Light elbow housing for a robot arm that carries 35 kg, joining the elbow drive to the forearm's roll drive. Datum: elbow axis x, y back, z up (mm).

- Elbow reducer: face x −36, spigot Ø146, six M12 on Ø84 in threes 30° apart about ±z, with a steel ring Ø104 × 4 under their heads.
- Motor opposite: face x 62, pilot Ø110, four M8 on Ø145.
- Roll axis along y, z 150. Front bearing Ø130 × 16, capped at y −183, twelve M5 on Ø144. Tail bearing Ø78 × 10, rear face y −54. Gear ring Ø110 × 14 on y −23, sixteen M5 on Ø100.
- Cables in a 14 mm bundle coil between the bearings, to R73 at the bundle's middle, and are laid by hand from −x.
- Stops: arm pads at R97–117, x −84 to −64, meet faces 21° and 64° forward of +z.
- Peak torque 1,500 N m about x, 304 about y.
- 600 a year, splashed with coolant.

Weight and enclosed rooms point to cored aluminium: A356-T6, sand cast, parted through the roll axis. At 600 a year a pattern pays and a steel die hardly does.

The cable chamber is 164 mm across. The widest coil reaches R80 with its outside. That leaves 2 mm round it and an 8 mm wall inside the 180 mm outside. A 68 × 62 mm window in the flat −x side admits the fingers.

Behind the chamber the bores grow towards the rear: 78 mm for the tail bearing, 86 for the gear room, 110 for the gear ring. One side gives access to cut them and to fit their parts.

The elbow reducer bolts to a 21 mm web. At peak torque each bolt's joint carries 1,500 / 0.042 / 6 = 6 kN by friction. At a friction of 0.15 that takes a clamp of 40 kN a bolt, which would press bare heads into the aluminium at 360 MPa, so the steel ring under them must not be left out. The motor's opening on the other side gives access to the bolt heads.

Two ribs, 11 and 12 mm thick, tie the elbow barrel to the nose, where the forearm's load enters. The stop lug is cast on.

The part in CadQuery (millimetres):

```python
"""Elbow housing."""

import math
import cadquery as cq

X, Y, Z, ORIGIN = cq.Vector(1, 0, 0), cq.Vector(0, 1, 0), cq.Vector(0, 0, 1), cq.Vector(0, 0, 0)
ELBOW_OFFSET = 150
DRAFT = 1.1  # degrees, on all cast walls
SLOPE = math.tan(math.radians(DRAFT))
STOCK = 3  # on cast faces that are machined
LEAD = 0.8  # lead-in chamfer of seats and spigots
SHEET = 4
PITCH = {3: 0.5, 4: 0.7, 5: 0.8, 6: 1, 8: 1.25, 10: 1.5, 12: 1.75}
CLEAR = {3: 3.4, 4: 4.5, 5: 5.5, 6: 6.6, 8: 9, 10: 11, 12: 13.5}
PLUG_D, PLUG_PITCH, PLUG_LENGTH = 10, 1, 8  # DIN 906 M10x1


def around(count, first=0):
    return [first + k * 360 / count for k in range(count)]


SERVO_PILOT, SERVO_PCD, SERVO_SCREW = 110, 145, 8
CYCLOID_FLANGE, CYCLOID_CARRIER = 190, 146
CYCLOID_STATIONS = (4, 26, 50, 64)  # below the output face: case begins, flange begins, flange ends, case ends
CYCLOID_BOLT_PCD, CYCLOID_BOLT = 84, 12
CYCLOID_BOLT_STEP = 30  # degrees between the three bolts of a group
CYCLOID_DOWEL_PCD = 114
CYCLOID_CRANKS = 2
CARRIER_DOWEL = (8, 20)
SPLINE_D = 110
SPLINE_W = 14
SPLINE_PCD = 100
SPLINE_SCREWS, SUNK_SCREWS, SPLINE_DOWEL_AT, SPLINE_DOWEL = around(8), around(8, 22.5), 11.25, (4, 12)  # eight screws pass through the motor plate; the rest lies under it
SEAL_J3 = (25, 40, 7)
SEAL_J4_REAR = (65, 75, 5)
BEARING_J4 = (90, 130, 16)
BEARING_TAIL = (60, 78, 10)
J3_FLANGE_X = -86
BARREL_R, BARREL_X0, J3_MOTOR_X, J3_FLOOR_X = 90, -39, 62, -15
J3_OUTPUT_X = J3_FLANGE_X + CYCLOID_STATIONS[2]
HOUSING_R, HOUSING_WALL, REAR_Y, REAR_R, NOSE_Y, NOSE_R, HOUSING_KNEES = 90, 8, 5, 60, -183, 81, (-64, -145)
J4_PLATE_W = 14
GEAR_ROOM_D = 86
GEAR_ROOM_Y = -51
CHAMBER_Y = (-74, -157)
TAIL_Y, REAR_SEAL_Y, J4_PORT_X = -54, -72, 9.5  # rear face of the shaft's second bearing, floor of the seal in front of it, and the gear room's ports between the spline's screws
J3_INLET, J3_INLET_SPOT = cq.Vector(-25, BARREL_R - 1, 0), 20
SPLINE_Y = REAR_Y - J4_PLATE_W - SPLINE_W
RIBS_X = [(-37, -26), (28, 40)]
TOP_PADS_Y, TOP_PAD_W, TOP_PAD_L, TOP_PAD_Z, TOP_PAD_PITCH = (-172, -39), 17, 88, 241, 70
ELBOW_LUG, LUG_RELIEF = (119, -82, -64, -21), (121, -61)  # the stop lug's radius, the x of its outer face, and its two stop faces in degrees behind upright; radius and floor of the way that the arm's lug takes to it
SIDE_PAD_X, SIDE_PAD_Y, SIDE_PAD_Z, SIDE_PAD_ROOT, SIDE_PAD_CORNER = -91, (-178, -67), (100, 208), -55, 8
HATCH_AT = cq.Vector(SIDE_PAD_X, -111, 140)
HATCH = (84, 78)
HATCH_LAND = 8
HATCH_CORNER = 16
WRIST_SOCKET_AT = cq.Vector(SIDE_PAD_X, -124, ELBOW_OFFSET)
PORT_Y = -176
HANGER_Z = 184
STRAP_Y, STRAP_Z = -110, (-31, -12)
CAP_PCD = 144
CAP_SPIGOT = 4
SPLINE_ORING = (87, 1.5)
SPLINE_RECESS = 1.2
EARTH_DEPTH = 8.5


def plane(at, way):
    return cq.Plane(at, Y if abs(way.x) > 0.5 else X, way)


def polar(r, angle):
    return r * math.cos(math.radians(angle)), r * math.sin(math.radians(angle))


def leaning(angle, r):
    """The point (y, z) at radius r that leans back from upright by angle."""
    return r * math.sin(math.radians(angle)), r * math.cos(math.radians(angle))


def circle(centre, way, pcd, angles):
    return [plane(centre, way).toWorldCoords(polar(pcd / 2, a)) for a in angles]


def outline(points):
    """A sketch from corners (u, v) or (u, v, radius)."""
    sketch = cq.Sketch().polygon([p[:2] for p in [*points, points[0]]])
    for u, v, r in (p for p in points if len(p) == 3):
        sketch = sketch.reset().vertices(cq.selectors.NearestToPointSelector((u, v, 0))).fillet(r)
    return sketch.reset()


def turned(points, at=ORIGIN, way=Z):
    """A profile of (radius, height) revolved about way."""
    across = plane(at, way).xDir
    profile = cq.Workplane(cq.Plane(at, across, across.cross(way))).placeSketch(outline(points))
    return profile.revolve(360, (0, 0, 0), (0, 1, 0))


def drafted(sketch, x0, x1):
    """A prism along x that narrows by the draft from x0 to x1."""
    return cq.Workplane("YZ", origin=(x0, 0, 0)).placeSketch(sketch).extrude(x1 - x0, taper=DRAFT)


def slab(a, b, way, pull, reach=300):
    """All between a and b along way, with draft both ways from the parting through the origin."""
    lean = reach * SLOPE
    points = [(a, 0), (a + lean, -reach), (b - lean, -reach), (b, 0), (b - lean, reach), (a + lean, reach)]
    return cq.Workplane(cq.Plane(ORIGIN, way, way.cross(pull))).workplane(offset=-1000).polyline(points).close().extrude(2000)


def oblong(u0, u1, v0, v1, r):
    return outline([(u0, v0, r), (u1, v0, r), (u1, v1, r), (u0, v1, r)])


def holes(at, way, d, depth, pitch=0, passage=0, point=0.6):
    """Tools for holes of one size, tapped if they have a pitch; way points out of the metal.
    passage: depth of the tapping hole, if it goes on. point: 0 for a flat floor."""
    core = (round(d - pitch, 1) if pitch else d) / 2
    end = passage or depth + 2.5 * pitch
    below = [(core, -depth), (core, -end)] if pitch else []
    tool = turned([(0, STOCK + 1), (d / 2, STOCK + 1), (d / 2, -depth), *below, (0, -end - point * core)]).val()
    return cq.Workplane().newObject([tool.moved(cq.Location(plane(p, way))) for p in at])


def tapped(at, way, d, depth):
    return holes(at, way, d, depth, PITCH[d])


def through(at, way, screw, depth):
    return holes(at, way, CLEAR[screw], depth + 1)


def dowelled(at, way, dowel):
    return holes(at, way, dowel[0], dowel[1] / 2 + 1)


def port(at, way, passage, depth=PLUG_LENGTH + 2):
    return holes([at], way, PLUG_D, depth, PLUG_PITCH, passage)


def seat(at, way, face, steps, above=STOCK + 2):
    """A machined face of diameter face, cleared to height above, with a stepped bore: (diameter, depth from the face), each with its lead-in."""
    points, z = [(0, above), (face / 2, above), (face / 2, 0)], 0
    for d, depth in steps:
        points += [(d / 2 + LEAD, -z), (d / 2, -z - LEAD), (d / 2, -depth)]
        z = depth
    return turned([*points, (0, -z)], at, way)


BORE_LINE = Z * ELBOW_OFFSET


def elbow_outside():
    x0, x1 = BARREL_X0 - STOCK, J3_MOTOR_X + STOCK
    rear, nose = REAR_Y + STOCK + 0.5, NOSE_Y - STOCK - 0.5
    elbow = turned([(0, rear + 1), (REAR_R - 2, rear + 1), (HOUSING_R, HOUSING_KNEES[0], 90), (HOUSING_R, HOUSING_KNEES[1], 70),
                    (NOSE_R - 1.1, nose - 1), (0, nose - 1)], BORE_LINE, Y).intersect(slab(nose, rear, Y, X))
    elbow = elbow.union(turned([(0, x0), (BARREL_R + 0.5 + x0 * SLOPE, x0, 6), (BARREL_R + 0.5, 0),
                                (BARREL_R + 0.5 - x1 * SLOPE, x1, 7), (0, x1)], way=X))

    neck = outline([(-84, 20), (-20, 20), (-20, 100), (-108, 100), (-104, 60)])
    elbow = elbow.union(drafted(neck, 0, RIBS_X[0][0] + 1).union(drafted(neck, 0, RIBS_X[1][1] - 1)))

    front, low = (NOSE_Y + 2, ELBOW_OFFSET - NOSE_R + 6), (-BARREL_R + 3, -16)
    for a, b in RIBS_X:
        rib = (
            cq.Workplane("YZ", origin=(a, 0, 0))
            .moveTo(*front)
            .threePointArc((-128, 42), low)
            .lineTo(-60, 0)
            .lineTo(-60, 100)
            .lineTo(front[0], 100)
            .close()
            .extrude(b - a)
            .edges("%CIRCLE")
            .fillet(0.45 * (b - a))
        )
        elbow = elbow.union(rib)

    for y in TOP_PADS_Y:
        pad = (
            cq.Workplane("XY", origin=(0, y, ELBOW_OFFSET + 50))
            .slot2D(TOP_PAD_L, TOP_PAD_W)
            .extrude(TOP_PAD_Z + 5 - ELBOW_OFFSET - 50)
            .intersect(slab(y - TOP_PAD_W / 2 + 0.1, y + TOP_PAD_W / 2 - 0.1, Y, X))
            .intersect(slab(0, TOP_PAD_Z + STOCK, Z, X))
        )
        elbow = elbow.union(pad)

    side_pad = oblong(SIDE_PAD_Y[0] - 1, SIDE_PAD_Y[1] + 1, SIDE_PAD_Z[0] - 1, SIDE_PAD_Z[1] + 1, SIDE_PAD_CORNER)
    elbow = elbow.union(drafted(side_pad, SIDE_PAD_ROOT, SIDE_PAD_X - 2))

    (r, x, a0, a1), (way, floor) = ELBOW_LUG, LUG_RELIEF
    lug = outline([leaning(a, q) for a, q in ((a0, 85), (a0, r), ((a0 + a1) / 2, r + 9), (a1 + 1, r), (a1 + 1, 85))])
    relief = outline([leaning(a, q) for a, q in ((a1 + 30, 85), (a1 + 30, way + 2), (a1 + 15, way + 2), (a1, way + 2), (a1, 85))])
    elbow = elbow.union(drafted(lug, RIBS_X[0][0] + 4, x)).cut(drafted(relief, x - 12, floor))

    strap = oblong(STRAP_Y, -70, STRAP_Z[0] - 10, STRAP_Z[0] + 10, 3)
    return elbow.union(cq.Workplane("YZ", origin=(-15, 0, 0)).placeSketch(strap).extrude(30))


def motor_pocket():
    """Between the J3 motor and the bolts of the reducer."""
    r, floor, face = SERVO_PILOT / 2 - STOCK, J3_FLOOR_X + STOCK, J3_MOTOR_X + STOCK
    return turned([(0, floor), (r - 1.5, floor, 4), (r, face), (r - 1, face + 40), (0, face + 40)], way=X)


def elbow_room():
    """The gear room and the cable chamber of J4."""
    spline, gear, seal, shoulder = SPLINE_D / 2 - STOCK, GEAR_ROOM_D / 2 - STOCK, SEAL_J4_REAR[0] / 2 - 1, BEARING_J4[1] / 2 - 9
    wide = HOUSING_R - HOUSING_WALL
    return turned([(0, REAR_Y + 42), (spline, REAR_Y + 40), (spline, SPLINE_Y + STOCK), (gear, SPLINE_Y + STOCK), (gear, GEAR_ROOM_Y + STOCK), (seal, GEAR_ROOM_Y + STOCK),
                   (seal, CHAMBER_Y[0]), (wide, CHAMBER_Y[0], 14), (wide, CHAMBER_Y[1], 22), (shoulder, CHAMBER_Y[1]), (shoulder, NOSE_Y - 40), (0, NOSE_Y - 42)], BORE_LINE, Y)


PORT_SCREWS = [cq.Vector(SIDE_PAD_X, PORT_Y + 14, z) for z in (112, 138)]
HANGER_SCREWS = [cq.Vector(SIDE_PAD_X, WRIST_SOCKET_AT.y + s * 9, HANGER_Z - SHEET + 14) for s in (-1, 1)]
HATCH_SCREWS = [HATCH_AT + cq.Vector(0, u * (HATCH[0] / 2 - 6.5), v * (HATCH[1] / 2 - 6.5)) for u in (-1, 1) for v in (-1, 1)]
HATCH_WINDOW = oblong(HATCH_LAND - HATCH[0] / 2, HATCH[0] / 2 - HATCH_LAND, HATCH_LAND - HATCH[1] / 2, HATCH[1] / 2 - HATCH_LAND, HATCH_CORNER)
STRAP_SCREWS = [cq.Vector(s * 8, STRAP_Y, STRAP_Z[0]) for s in (-1, 1)]
SPLINE_AT = BORE_LINE + Y * SPLINE_Y
# groups of three output bolts between the crankshafts, and a dowel beside the first group
CARRIER_BOLTS = [a + k * CYCLOID_BOLT_STEP for a in around(CYCLOID_CRANKS, 180 / CYCLOID_CRANKS) for k in (-1, 0, 1)]
CARRIER_DOWEL_AT = 180 / CYCLOID_CRANKS + CYCLOID_BOLT_STEP / 2
ELBOW = {
    "bearing seat": seat(BORE_LINE + Y * NOSE_Y, -Y, 2 * NOSE_R + 6, [(BEARING_J4[1], BEARING_J4[2] + CAP_SPIGOT), (BEARING_J4[1] - 12, CHAMBER_Y[1] - NOSE_Y + 1)]),
    "spline seat": seat(BORE_LINE + Y * REAR_Y, Y, 2 * REAR_R + 1, [(SPLINE_D, REAR_Y - SPLINE_Y), (GEAR_ROOM_D, REAR_Y - GEAR_ROOM_Y)], 20),
    "tail seat": seat(BORE_LINE + Y * GEAR_ROOM_Y, Y, GEAR_ROOM_D, [(BEARING_TAIL[1], GEAR_ROOM_Y - TAIL_Y + BEARING_TAIL[2] + 1), (SEAL_J4_REAR[1], GEAR_ROOM_Y - REAR_SEAL_Y),
                      (SEAL_J4_REAR[0] + 3, GEAR_ROOM_Y - CHAMBER_Y[0] + 1)], 1),
    "ring recess": cq.Workplane(plane(BORE_LINE + Y * (SPLINE_Y - SPLINE_RECESS), Y)).circle((SPLINE_ORING[0] + 2 * SPLINE_ORING[1] + 0.6) / 2).extrude(STOCK + 2),
    "carrier seat": seat(X * BARREL_X0, -X, CYCLOID_FLANGE + 4, [(CYCLOID_CARRIER, J3_OUTPUT_X - BARREL_X0)], 50),
    "motor seat": seat(X * J3_MOTOR_X, X, 2 * BARREL_R + 2, [(SERVO_PILOT, 8), (SERVO_PILOT - 3, J3_MOTOR_X - J3_FLOOR_X),
                       (SEAL_J3[1], J3_MOTOR_X - J3_FLOOR_X + SEAL_J3[2] + 0.5), (SEAL_J3[0] + 5, J3_MOTOR_X - J3_OUTPUT_X + 4)]),
    "side pad": cq.Workplane(plane(X * SIDE_PAD_X, -X)).rect(600, 600).extrude(STOCK + 2),
    "top pads": cq.Workplane(plane(Z * TOP_PAD_Z, Z)).rect(600, 600).extrude(STOCK + 2),
    "window": cq.Workplane(plane(HATCH_AT + X * 25, -X)).placeSketch(HATCH_WINDOW).extrude(26),
    "cover screws": tapped(HATCH_SCREWS, -X, 4, 7.5),
    "dowel": dowelled(circle(X * J3_OUTPUT_X, X, CYCLOID_DOWEL_PCD, [CARRIER_DOWEL_AT]), -X, CARRIER_DOWEL),
    "bolts": through(circle(X * J3_FLOOR_X, X, CYCLOID_BOLT_PCD, CARRIER_BOLTS), X, CYCLOID_BOLT, J3_FLOOR_X - J3_OUTPUT_X + STOCK),
    "motor screws": tapped(circle(X * J3_MOTOR_X, X, SERVO_PCD, around(4, 45)), X, SERVO_SCREW, 21),
    "cap screws": tapped(circle(BORE_LINE + Y * NOSE_Y, -Y, CAP_PCD, around(12, 15)), -Y, 5, 13),
    "spline screws": tapped(circle(SPLINE_AT, Y, SPLINE_PCD, SPLINE_SCREWS), Y, 5, 14),
    "sunk spline screws": tapped(circle(SPLINE_AT, Y, SPLINE_PCD, SUNK_SCREWS), Y, 5, 13),
    "spline dowel": dowelled(circle(SPLINE_AT, Y, SPLINE_PCD, [SPLINE_DOWEL_AT]), Y, SPLINE_DOWEL),
    "equipment screws": tapped([cq.Vector(s * TOP_PAD_PITCH / 2, y, TOP_PAD_Z) for s in (-1, 1) for y in TOP_PADS_Y], Z, 8, 10),
    "bracket screws": tapped(PORT_SCREWS + HANGER_SCREWS, -X, 5, 10),
    "earth screw": tapped([cq.Vector(SIDE_PAD_X, -163, 195)], -X, 4, EARTH_DEPTH),
    "strap screws": tapped(STRAP_SCREWS, -Y, 4, 10),
    "inlet spot": holes([J3_INLET + Y * 2], Y, J3_INLET_SPOT, 2, point=0),
    "J3 grease inlet": port(J3_INLET, Y, 47),
    "J3 grease way": holes([cq.Vector(J3_OUTPUT_X, 48, 0)], -X, 6, 11),
    "J4 grease inlet": port(cq.Vector(J4_PORT_X, TOP_PADS_Y[1], TOP_PAD_Z), Z, 54),
    "J4 grease outlet": port(cq.Vector(-J4_PORT_X, TOP_PADS_Y[1], TOP_PAD_Z), Z, 54),
    "J4 bearing port": port(cq.Vector(0, TOP_PADS_Y[0], TOP_PAD_Z), Z, 28),  # over the grease groove of the outer ring
}

elbow = elbow_outside().cut(elbow_room()).cut(motor_pocket())
for tools in ELBOW.values():
    elbow = elbow.cut(tools, clean=False)

result = elbow
```
